The head of a ball launcher can be turned about its line of fire to change the spin. This ring finishes its muzzle and shows the user the in-between positions for mixed spins.

Measured in mm from the muzzle's face, along the line of fire:
- Muzzle: 57 across, ball way 46.6 across.
- Recess for the ring: 49.7 across, 4.55 deep.
- Two slots in the recess, left and right: 6.8 wide, out to radius 26.4, from 2.5 to 4.55 deep.
- The head's two halves close round the ring from left and right. The ring must then stay put without screws or glue, and not turn.
- Balls of 40.0 to 40.6 leave at up to about 16 m/s and must meet no edge.
- Dry indoor use, handled often.
- 10,000 a year.

Balls must not catch, so the ring's bore is 47 mm, 0.4 mm wider than the way behind it. Any step then faces away from the ball.

A spigot 49.4 mm across fills the recess. Two lugs on it reach out to 26.2 mm radius, and the head's halves trap them as they close; at 6.4 mm wide they also stop the ring from turning. The front is a flange 2 mm thick and 57 mm across, flush with the muzzle.

Four shallow arcs in the flange, midway between the upright and level positions, mark the mixed spins. They are moulded in, so they can't wear off like print.

The ring is moulded in ABS. The lugs hide behind the flange and would need slides; two windows through the flange let the tool's steel reach their front faces instead, so the tool opens straight.

The part in build123d (millimetres):

```python
"""Spin ring. Wider inside than the muzzle, so that the ball meets no step. The shells close round its two lugs."""

import math
from build123d import *

MUZZLE_R = 28.5
RING_BORE, RING_SPIGOT, RING_LUG = 23.5, (24.7, 4.4), (26.2, 2.6, 14)  # radii; the spigot's depth; where the lugs begin, and their angle


def figure(points):
    """A closed outline through (x, y) or (x, y, corner radius)."""
    corners = []
    for before, p, after in zip(points[-1:] + points, points, points[1:] + points[:1]):
        at, a, b = Vector(p[:2]), *(Vector(q[0] - p[0], q[1] - p[1]).normalized() for q in (before, after))
        half, r = math.radians(a.get_angle(b)) / 2, p[2] if len(p) > 2 else 0
        corners.append((at + a * (r / math.tan(half)), at + (a + b).normalized() * (r / math.sin(half) - r), at + b * (r / math.tan(half))) if r else (at,))
    with BuildSketch() as outline:
        with BuildLine():
            for corner, after in zip(corners, corners[1:] + corners[:1]):
                if len(corner) > 1:
                    ThreePointArc(*corner)
                Line(corner[-1], after[0])
        make_face()
    return outline.sketch


def turned(points, axis=Axis.Z, arc=360):
    """An outline of (radius, z) turned about Z, or of (x, radius) about X."""
    with BuildPart() as body:
        revolve(Plane.XZ * figure(points) if axis == Axis.Z else figure(points), axis, arc)
    return body.part.rotate(axis, -arc / 2) if arc < 360 else body.part


def round_z(shapes, count, first=0):
    return [shape.rotate(Axis.Z, first + k * 360 / count) for k in range(count) for shape in shapes]


def ring_windows():
    """The steel that forms the front of each lug passes through these."""
    (spigot, _), (lug, start, arc) = RING_SPIGOT, RING_LUG
    return round_z([turned([(spigot - 0.15, 3), (spigot - 0.05, -start), (lug + 0.1, -start), (lug + 0.2, 3)], arc=arc + 2)], 2)


(spigot, deep), (lug, start, arc) = RING_SPIGOT, RING_LUG
with BuildPart() as ring:
    add(turned([(RING_BORE, 0), (RING_BORE + 0.05, -deep), (spigot - 0.05, -deep), (spigot, 0), (MUZZLE_R, 0), (MUZZLE_R - 0.1, 2, 0.6), (RING_BORE + 0.2, 2)]))
    add(round_z([turned([(spigot - 0.5, -start), (spigot - 0.5, -deep), (lug - 0.05, -deep), (lug, -start)], arc=arc)], 2))
    add(ring_windows(), mode=Mode.SUBTRACT)
    add(round_z([turned([(24.9, 1.6), (26.9, 1.6), (27, 2.1), (24.8, 2.1)], arc=20)], 4, 45), mode=Mode.SUBTRACT)  # the marks for mixed spins

result = ring.part
```
